Between a robot's wrist dome and the round drive that turns its hand, a gap shows cables and levers; this part closes it and takes knocks. From the centre of the pitch axis, with x along it, y to the back of the hand and z toward the fingers: the dome offers a 44.1 mm bore with a step at z = 0.3. The drive is 44.97 mm across, its axis parallel to y at z = 42. A stem 28 mm wide joins them on the palm side.

The pitch axle, 9 mm across, runs out through both sides. At +x, a lever with a 7 mm hub radius lies from x = 14 to 19, with a rod's eye 15 mm toward the palm and a stop arm 3.2 mm in radius round y = 6.5, z = 8.3. Cables enter at -x. Yearly: 12,000.

The part is a short tube, 43.8 mm outside, that starts at the dome's step and ends in a saddle on the drive. So the neck is caught between its two neighbours and needs no screw of its own.

The tube runs to z = 32, where the saddle is 40.6 mm wide and the bore 40. If it stopped at z = 30, the saddle would be only 38.4 mm wide, and at each side a slit 11 mm long and up to 0.86 mm wide would stay open along the drive.

A die-casting of this size holds about ±0.1 mm, so with a fit of 0.05 mm it could jam or rattle. The neck therefore has 0.15 mm round its foot, 0.2 mm under it and 0.165 mm at the saddle, whose radius is 22.65 mm against the drive's 22.485. Both ends are bedded in soft silicone, which takes up the play.

Knocks call for metal, and A380 die-cast gives a 1.5 mm wall. Bore, slot and notches all open toward the dome, so one core forms them in a single pull. Inside and outside taper together by 0.7°, which keeps the wall even.

The slot for the stem is 29.6 mm wide at the dome and narrows with the draft, leaving 0.5 to 0.8 mm each side. Notches up to z = 7.6 pass the axle, the lever, the rod's eye and the cables; the one at +x reaches further toward the palm, where the eye stands. A deeper one, to z = 12.2, clears the stop arm, whose top is at 11.5.

CAD program (CadQuery, mm):

```python
"""Wrist neck."""

import math
import cadquery as cq

DRAFT = 1  # degrees, on die-cast and moulded walls
DRIVE_D = 45
YAW_AT = 42
BEDDING = 0.15  # room for soft silicone at the saddle, as the casting holds about 0.1; the foot has as much in the dome's bore
NECK_R = 21.9
NECK_WALL = 1.5
NECK_ENDS = (0.5, 32)  # 0.2 off the dome's step, for silicone too; and far enough for the saddle to be wider than the bore
NECK_DRAFT, NECK_NOTCHES = 0.7, (-53, -33)  # degrees
WINDOW_BACK = 9.6
WINDOW_END = (-3, 7.6)
STEM_HALF = 14
STOP_NOTCH = (10, 11.8)


def polar(r, degrees):
    return r * math.cos(math.radians(degrees)), r * math.sin(math.radians(degrees))


def box_outline(x0, x1, y0, y1):
    return [(x0, y0), (x1, y0), (x1, y1), (x0, y1)]


def slab(outline, start, end, draft):
    """The outline extruded from start to end along the plane's normal; draft narrows it on the way."""
    return cq.Workplane("XY", origin=(0, 0, start)).polyline(outline).close().extrude(end - start, taper=draft)


def post(d, start, end, draft):
    """A round boss or core pin along Z, d across at start."""
    return cq.Workplane("XY", origin=(0, 0, start)).circle(d / 2).extrude(end - start, taper=draft)


def neck_rooms():
    """The bore, the slot for the yoke's stem and the notches: all are formed from the dome's side."""
    start, end = NECK_ENDS[0] - 1, NECK_ENDS[1] + 1
    right, left = [
        slab([polar(17, angle), polar(40, angle), (40, WINDOW_BACK), (17, WINDOW_BACK)], start, WINDOW_END[1], DRAFT)
        for angle in NECK_NOTCHES
    ]
    return [
        post(2 * (NECK_R - NECK_WALL), start, end, NECK_DRAFT),
        slab(box_outline(-STEM_HALF - 0.8, STEM_HALF + 0.8, -30, 0), start, end, NECK_DRAFT),
        right,
        left.mirror("YZ"),
        slab(box_outline(13, 40, -2, STOP_NOTCH[0] + 0.3), start, STOP_NOTCH[1] + 0.4, DRAFT),
    ]


def make_wrist_neck():
    saddle = cq.Workplane("XZ", origin=(0, 0, YAW_AT)).circle(DRIVE_D / 2 + BEDDING).extrude(30, both=True)
    neck = post(2 * NECK_R, *NECK_ENDS, NECK_DRAFT).cut(saddle)
    for room in neck_rooms():
        neck = neck.cut(room)
    return neck


result = make_wrist_neck()
```
